- Petrol for a drone's engine: at least 4 L, fed by gravity, in level flight and in banks.
- Datum: frame centre on the top plate's upper face; y to the rear, z up.
- The frame is 314 mm wide, narrows to 234 mm at the nose, and ends at y = -325. A spray tank begins at y = -82.
- M5 screws from below at x = ±135, y = -227 and -115 hold it, 4 mm over the plate.
- The top plate's opening is 68 mm wide from y = -291 to -214, and 208 mm wide from there to y = -106. Round it lies a 6 mm sponge seal, which the tank squeezes to 4 mm.
- An electronics bay lies underneath. No petrol joint may be in it. Its floor's lower face is at z = -69, with an opening 62 × 126 mm about (0, -225).
- Hose fitting, G 1/4, at (0, -258) under the bay. An ultrasonic gauge, 23 mm across, sounds through a flat wall at (0, -225), and its screw is at (0, -200).
- Filler neck: 34 mm, with a 50 mm cap.
- Load: 34 N full, 102 N in a hard landing.
- Made 200 times a year.

No joint may lie in the bay, so the tank itself goes through it. A sump, 56 × 120 mm at its top, ends level with the bay's underside, and outlet and gauge sit there in the open. It holds about 0.4 L, which keeps the outlet wet in a bank. Its floor is flat, as the gauge needs. The taper of one degree is for the mould.

At 200 a year a seamless hollow body is rotomoulding work. HDPE with 2.5 mm walls and R12 edges carries 34 N with ease. The hollow edges, where sump and neck join the body, are R3. R1 would be too sharp for rotomoulding, as the wall thins over such an edge of the mould. For that the neck's top stands 3 mm over the body's, and lifts the threaded filler neck and its cap by as much. At its rear the sloping body so leaves 8.6 mm of height inside the neck, and the edge there, R5.5 with the wall's thickness, takes 8.3 mm; a neck level with the body's top would leave only 5.6 mm. Some petrol vapour passes through HDPE, so I'd drain the tank for storage.

The body fills the frame's nose in plan, and its front slopes down to suit. It is 107 mm high above its floor. The filling limit is engraved 21 mm below the body's top and leaves air for the petrol to expand; up to there it holds 4.7 L. Four more marks show the level. Holes for the threaded bosses are drilled in a jig after shrinkage.

CAD program (CadQuery, mm):

```python
"""Fuel tank. x and y are the brief's; the brief's z = 0, the top plate's upper face, is z = 483 here."""

import math
import cadquery as cq

FRAME_Z = 414
FRAME_Y = 325
TANK_BOLT_X = 135
TANK_BOLT_YS = (-227, -115, -40, 95, 227)
TANK_BOLTS = [(s * TANK_BOLT_X, y) for y in TANK_BOLT_YS for s in (-1, 1)]
TANK_Z, TANK_WALL, TANK_R = 487, 2.5, 12
FUEL_TOP = 594
FUEL_FACETS = [((0, 0, TANK_Z), 0, -90), ((0, 0, FUEL_TOP), 0, 90), ((157, 0, 499), 0, 1), ((157, 0, 511), 0, 48), ((0, -85, 499), 90, 1), ((0, -322, 499), -90, 1),
               ((157, -263, 499), -34, 1), ((0, -322, 529), -90, 67), ((116, -322, 529), -15, 54)]
FUEL_NECK_Y = -196
FUEL_NECK_D = 34
FUEL_BOSS = 597  # the neck's top, high enough for the hollow edge inside its rear
HOLLOW_R = 3  # outside, where sump and neck join the body; the wall would thin over a sharper edge of the mould
FUEL_SUMP_X = 28
FUEL_SUMP_FROM = -285
FUEL_SUMP_TO = -165
ELBOW_Y = -258
GAUGE_Y = -225
GAUGE_LUG = 25
FITTING_HOLE = 12
TICK_L, TICK_W, TICK_DEPTH, FUEL_TICK_X, FUEL_TICK_ZS = 24, 1.5, 0.4, 32, (505, 520, 548, 563)  # 1.5, 2.5, 4 and 4.5 L
FUEL_FULL_X, FUEL_FULL_Z = -66, 573  # the filling limit
BOSS_HOLES = [(FITTING_HOLE, (x, y, TANK_Z), (0, 0, 1)) for x, y in TANK_BOLTS]
FUEL_OPENINGS = [(26, (0, FUEL_NECK_Y, FUEL_BOSS), (0, 0, -1)), (10, (0, ELBOW_Y, FRAME_Z), (0, 0, 1)), (FITTING_HOLE, (0, GAUGE_Y + GAUGE_LUG, FRAME_Z), (0, 0, 1)), *BOSS_HOLES[:4]]


def polar(r, angle):
    return r * math.cos(math.radians(angle)), r * math.sin(math.radians(angle))


def faceted(facets, radius, inset):
    """The body that the facets bound, its edges rounded, taken inset inside them."""
    core = cq.Workplane("XY").box(2000, 2000, 2000)
    for (x, y, z), heading, elevation in facets:
        out, up = polar(1, elevation)
        across, along = polar(out, heading)
        for side in (1, -1) if x else (1,):
            normal = cq.Vector(side * across, along, up)
            plane = cq.Plane(origin=cq.Vector(side * x, y, z) - normal * radius, normal=normal)
            core = core.cut(cq.Workplane(plane).rect(6000, 6000).extrude(6000))
    skin = core.solids().val().shell([], radius - inset)
    outer = max(skin.Shells(), key=lambda s: s.Area())
    return cq.Workplane(obj=cq.Solid.makeSolid(outer))


def blend(body, low, high, radius):
    """Fillets the edges that lie within a box."""
    return body.edges(cq.selectors.BoxSelector(low, high, boundingbox=True)).fillet(radius)


def sump(half, y0, y1, floor):
    """The facets of a well under a tank's floor, drafted by a degree."""
    return [((half, 0, TANK_Z), 0, -1), ((0, y0, TANK_Z), -90, -1), ((0, y1, TANK_Z), 90, -1), ((0, 0, floor), 0, -90), ((0, 0, TANK_Z + 40), 0, 90)]


def ticks(facets, x, heights):
    """Level marks, as deep as the engraving, on the skin from x on."""
    return (
        cq.Workplane("XY")
        .pushPoints([(x, -FRAME_Y, z) for z in heights])
        .box(TICK_L, FUEL_NECK_Y + FRAME_Y, TICK_W, centered=(False, False, True))
        .cut(faceted(facets, TANK_R, TICK_DEPTH))
    )


def fuel_body(inset):
    neck = (
        cq.Workplane("XY", origin=(0, FUEL_NECK_Y, FUEL_TOP - 40))
        .circle(FUEL_NECK_D / 2 - inset)
        .extrude(FUEL_BOSS - inset - (FUEL_TOP - 40))
    )
    body = faceted(FUEL_FACETS, TANK_R, inset).union(neck)
    body = blend(body, (-30, FUEL_NECK_Y - 30, FUEL_TOP - 30), (30, FUEL_NECK_Y + 30, FUEL_BOSS - inset - 1), HOLLOW_R + inset)
    body = body.union(faceted(sump(FUEL_SUMP_X, FUEL_SUMP_FROM, FUEL_SUMP_TO, FRAME_Z), TANK_R, inset))
    # only the joint between sump and floor lies wholly above this box's bottom
    body = blend(body, (-50, FUEL_SUMP_FROM - 20, TANK_Z - 1), (50, FUEL_SUMP_TO + 20, TANK_Z + 20), HOLLOW_R + inset)
    if not inset:
        body = body.cut(ticks(FUEL_FACETS, FUEL_TICK_X, FUEL_TICK_ZS))
        body = body.cut(ticks(FUEL_FACETS, FUEL_FULL_X, [FUEL_FULL_Z]))
    return body


tank = fuel_body(0).cut(fuel_body(TANK_WALL))
for d, mouth, inward in FUEL_OPENINGS:
    tank = tank.cut(cq.Workplane(cq.Plane(origin=mouth, normal=inward)).circle(d / 2).extrude(10))

result = tank
```
